All of a robot's supply enters through one plate at the rear of its base, which hirers plug and unplug every few weeks in dusty shops. The base has a milled face with a window 246 wide and 90 high, and M5 threads, measured from the window's centre, at (±130, ±51) and (0, ±51), inside a recess of 278 x 118 mm; a gasket lies between. The plate carries two sockets, each with a flange of 113 x 43, a body that needs an 82 x 35 opening, and M4 screws on 103 x 32, and also a removable battery panel of 130 x 38 with M4 screws on 118 x 26, whose shelf is 96 mm wide; it also needs a point for an M5 earth screw, and 300 a year are to be made.

The window decides the arrangement. Two sockets side by side take 226 of its 246 mm. Sockets and battery panel, one above the other, take 81 of its 90. So the sockets sit in the lower row at ±60, with the panel above them in the middle. The earth screw has its Ø5.5 hole beside the panel.

The plate is 274 x 114 mm, which overlaps the window by 14 mm at the ends and 12 above and below for the gasket. Six Ø5.5 holes match the base.

It is 4 mm S235, cut by laser, tapped and zinc plated. That thickness gives the twelve M4 threads a full diameter of depth. Sockets and panel can then be changed from outside, with no nuts to drop into the base. Zinc conducts, where paint would insulate the earth terminal.

The panel's opening is 104 x 28 mm, so the 96 mm shelf passes. The web between the openings of panel and sockets is 14.5 mm.

The part in CadQuery (millimetres):

```python
"""Connector plate, drawn upside down: on the robot +Y points down and +Z out of the base. The origin is the window's centre, and the gasket lies against z = 0."""

import cadquery as cq

CLEAR = {5: 5.5}


def grid(dx, dy, centre=(0, 0)):
    return [(centre[0] + a * dx / 2, centre[1] + b * dy / 2) for a, b in ((1, 1), (-1, 1), (-1, -1), (1, -1))]


PLATE_SIZE = (274, 114)
PLATE_SCREWS = [*grid(260, 102), (0, 51), (0, -51)]
PLATE_T = 4
SOCKETS_AT = [(-60, 20), (60, 20)]
SOCKET_CUT = (82, 35)
SOCKET_SCREWS = [p for at in SOCKETS_AT for p in grid(103, 32, at)]
PANEL_AT = (0, -26)
PANEL_CUT = (104, 28)
PANEL_SCREWS = grid(118, 26, PANEL_AT)
EARTH_AT = (-95, -26)

sockets = cq.Workplane("XY").pushPoints(SOCKETS_AT).rect(*SOCKET_CUT).extrude(PLATE_T).edges("|Z").fillet(2)
panel = cq.Workplane("XY").center(*PANEL_AT).rect(*PANEL_CUT).extrude(PLATE_T).edges("|Z").fillet(1)

plate = (
    cq.Workplane("XY")
    .rect(*PLATE_SIZE)
    .extrude(PLATE_T)
    .edges("|Z")
    .fillet(5)
    .cut(sockets)
    .cut(panel)
    .faces(">Z")
    .workplane(origin=(0, 0, PLATE_T))
    .pushPoints([*PLATE_SCREWS, EARTH_AT])
    .hole(CLEAR[5])
    # socket and panel screws
    .faces(">Z")
    .workplane(origin=(0, 0, PLATE_T))
    .pushPoints([*SOCKET_SCREWS, *PANEL_SCREWS])
    .hole(4)
)

result = plate
```
